On a robot mower's nose, this upright pin joins a caster's plastic fork to the chassis, turns freely, and lets the caster drop 8 mm when the nose is lifted. Heights are from the fork's top face: below it the fork has a 10 mm bore, 10 mm deep; above it two plain bushes of 10 mm bore guide the pin, the lower one's flange facing down at 2 mm and the upper one's facing up at 32 mm. A magnet 8 mm in diameter and 8 mm high sits on the pin's top at 43 mm and signals the drop, a 1 mm thick E-clip for an 8 mm groove ends the drop, and the worst load is 140 N upward, 22 mm off the axis; it gets wet, and 100,000 are needed a year.

The load gives 140 N × 22 mm = 3.1 N·m. On a 9.9 mm shank, with a section modulus of 95 mm³, that is 32 MPa, far below what 304 stainless stands, and it won't rust in the bushes.

A collar 15 mm wide and 2 mm thick sits on the fork and carries the thrust into the lower bush's flange. Turning it would mean starting from 15 mm bar and cutting more than half away. Cold heading upsets the collar from wire of about 10 mm, and at 100,000 a year its tools are soon paid.

The foot is knurled slightly over 10 mm, so it bites into the fork's bore and can't turn. The clip's groove starts at 40 mm, which leaves the 8 mm of drop above the upper bush. It lies outside the bushes, where only the hanging caster loads it, so its 8 mm core is no weak point.

The model, in CadQuery:

```python
"""Caster stem. The fork's top face, from which the heights are given, lies at z = 115 (COLLAR_Z)."""

import cadquery as cq

CROWN_Z, COLLAR_Z, TUBE_TOP, DROP = 105, 115, 146, 8
STEM_D = 10
STEM_TOP = 158


def stem_profile():
    """(r, z) of the caster's stem as it leaves the header; its foot is knurled."""
    r = STEM_D / 2
    return [
        (0, CROWN_Z),
        (r - 0.4, CROWN_Z),
        (r + 0.04, CROWN_Z + 0.8),
        (r + 0.04, COLLAR_Z),
        (7.5, COLLAR_Z),
        (7.5, COLLAR_Z + 2),
        (r - 0.05, COLLAR_Z + 2),
        (r - 0.05, STEM_TOP - 0.6),
        (r - 0.5, STEM_TOP),
        (0, STEM_TOP),
    ]


STEM_GROOVE = TUBE_TOP + 1 + DROP
STEM_CLIP = 1

groove = (
    cq.Workplane("XY", origin=(0, 0, STEM_GROOVE))
    .circle((STEM_D + 1) / 2)
    .circle(8 / 2)
    .extrude(STEM_CLIP + 0.05)
)

stem = (
    cq.Workplane("XZ")
    .polyline(stem_profile())
    .close()
    .revolve(360, (0, 0, 0), (0, 1, 0))
    .cut(groove)
)

result = stem
```
